This bearing carries one end of a pool robot's brush roller. The axle is acetal, 12.7 mm in diameter, and turns at 52 rpm in both directions, in pool water and without grease. The seat in the side plate is 17 mm across at its outer mouth, 13.5 mm deep, and narrows inward by 0.6 degrees a side. At the mouth it has two opposite keyways, 2.6 mm wide, 2.8 mm deep and 19.2 mm across.

Outside the mouth there is a pocket of 23.5 mm diameter. A thrust washer of 19 mm diameter turns with the axle, 2.6 mm from the mouth. The part goes in from outside after the roller is in place. A jammed belt loads it with 190 N. Quantity: 80,000 a year.

Nylon runs well against acetal, and PA6 moulds cheaply in this quantity. Its drawback is that it swells in water, by about 2.5% when saturated. That is 0.4 mm on its 16.8 mm outside, so it takes up the 0.2 mm of play in the seat and then sits tight. The bore doesn't close on the axle: it widens by 0.2 mm with the outside and loses about 0.1 mm to the thicker wall, so the 0.35 mm of play there remains.

Load is no problem. The axle bears first on a short band at the bore's narrowest place. If that is only 3 mm long, 190 N over 12.7 × 3 mm is 5 MPa, far below the 40 MPa or so at which wet PA6 yields. The axle slides at 0.035 m/s when it runs, and stands still when the belt is jammed.

The outside follows the seat's taper, which is also the draft. Two keys, 2.4 mm wide and 1.1 mm high, keep the bushing from turning with the axle. A flange of 22 mm diameter and 2.2 mm thickness stops it at the mouth and leaves 0.4 mm to the washer, which keeps it from coming out. Two core pins form the bore and meet 6 mm inside the mouth; it is narrowest there and opens slightly toward both ends. The bore's outer edge is chamfered.

The part in CadQuery (millimetres):

```python
"""Axle bushing."""

import math
import cadquery as cq

AXLE_D = 12.7
PLATE_RIM_X = 186
NOSE_X = 199.5
BUSH_D = 17
BUSH_WAIST = 6
BUSH_KEY, BUSH_PLAY, BUSH_RUN = (1, 2.4, 2.6), 0.2, 0.35  # high (over the seat's diameter), wide, long; play when dry: in the seat, where wet nylon takes it up, and on the shaft


def tan(degrees):
    return math.tan(math.radians(degrees))


def profile(points):
    """A half section (radius, height), revolved about Z."""
    return cq.Workplane("XZ").polyline(points).close().revolve(360, (0, 0), (0, 1))


def blended(a, b, reach, height):
    """A rectangle of half sides a and b, with its corners blended over reach."""
    return (
        cq.Workplane("XY", origin=(0, 0, height))
        .moveTo(a, reach - b)
        .lineTo(a, b - reach)
        .bezier([(a, b), (a - reach, b)], includeCurrent=True)
        .lineTo(reach - a, b)
        .bezier([(-a, b), (-a, b - reach)], includeCurrent=True)
        .lineTo(-a, reach - b)
        .bezier([(-a, -b), (reach - a, -b)], includeCurrent=True)
        .lineTo(a - reach, -b)
        .bezier([(a, -b), (a, reach - b)], includeCurrent=True)
        .close()
        .val()
    )


def bush_keys(outside):
    """The two keys that keep a bushing from turning, about Z."""
    high, wide, long = BUSH_KEY
    a, b = outside / 2 + high, wide / 2
    narrowing = long * tan(1)
    sections = [blended(a - narrowing, b - narrowing, 0.4, -long), blended(a, b, 0.4, 0)]
    return cq.Workplane(obj=cq.Solid.makeLoft(sections, True))


def flanged_bush(shaft, seat, length, flange, thick):
    """Keyed in its seat, and kept there by what lies on its flange."""
    bore, outside = (shaft + BUSH_RUN) / 2, (seat - BUSH_PLAY) / 2
    tip = outside - length * tan(0.6)
    body = profile([(0, -length), (tip - 0.4, -length), (tip, 0.8 - length), (outside, 0), (flange / 2, 0), (flange / 2 - 0.3, thick), (0, thick)])
    hole = profile([(0, -length), (bore + 0.1, -length), (bore, -BUSH_WAIST), (bore + 0.08, thick - 0.4), (bore + 0.5, thick), (0, thick)])
    return body.union(bush_keys(seat)).cut(hole)


def make_axle_bushing():
    return flanged_bush(AXLE_D, BUSH_D, NOSE_X - PLATE_RIM_X, 22, 2.2)


result = make_axle_bushing()
```
